When a slide overruns at its motor end, two of these catch the moving block before its ball nut hits the end plate. Each sits in a recess of the plate, 8.3 x 15.3 mm with 3.15 mm corners and 1.5 deep, and is met by a flat prong, 7.5 x 15 mm on one side of the slide and 7.5 x 17.5 on the other, where the lowest 2.5 passes below the pad. Distances from the plate's face to the prong: 12.5 mm at the end of the working stroke, 10.3 after a normal limit stop, which must stay free of contact, and 5.5 where the nut would strike. The pair must absorb a run-in at full speed with the motor coasting, peaking at about 1.9 kN, and bear a stalled motor's 1.4 kN. Grease is present. Yearly need: 600.

The pad's face has to lie between 10.3 and 5.5 mm from the plate, with room left for squeezing. I make it 10 mm long. With 1.5 in the recess it stands out 8.5, so a normal stop misses it by 1.8 mm.

At the 1.9 kN peak I estimate 2.4 mm of squeeze, which leaves the prong at 6.1 and the nut 0.6 mm clear. That is close, so it needs a test with the hardest run-in. A stalled motor presses about 1,400 / 225 = 6 MPa on the two pads, which asks for hard rubber: NBR of 90 Shore A, which also stands grease.

The section is 15 x 8 with 3 mm corners, 0.3 smaller than the recess for glue. A constant section means that the pads are simply cut to length from extruded strip, with no mould to pay for.

The part in build123d (millimetres):

```python
"""Bumper pad. z runs out from the recess's floor, so the plate's face is at z = 1.5."""

from build123d import *

PAD_W = 8
PAD_H = 15
PAD_T = 10
PAD_R = 3

with BuildPart() as part:
    with BuildSketch():
        RectangleRounded(PAD_H, PAD_W, PAD_R)
    extrude(amount=PAD_T)

result = part.part
```
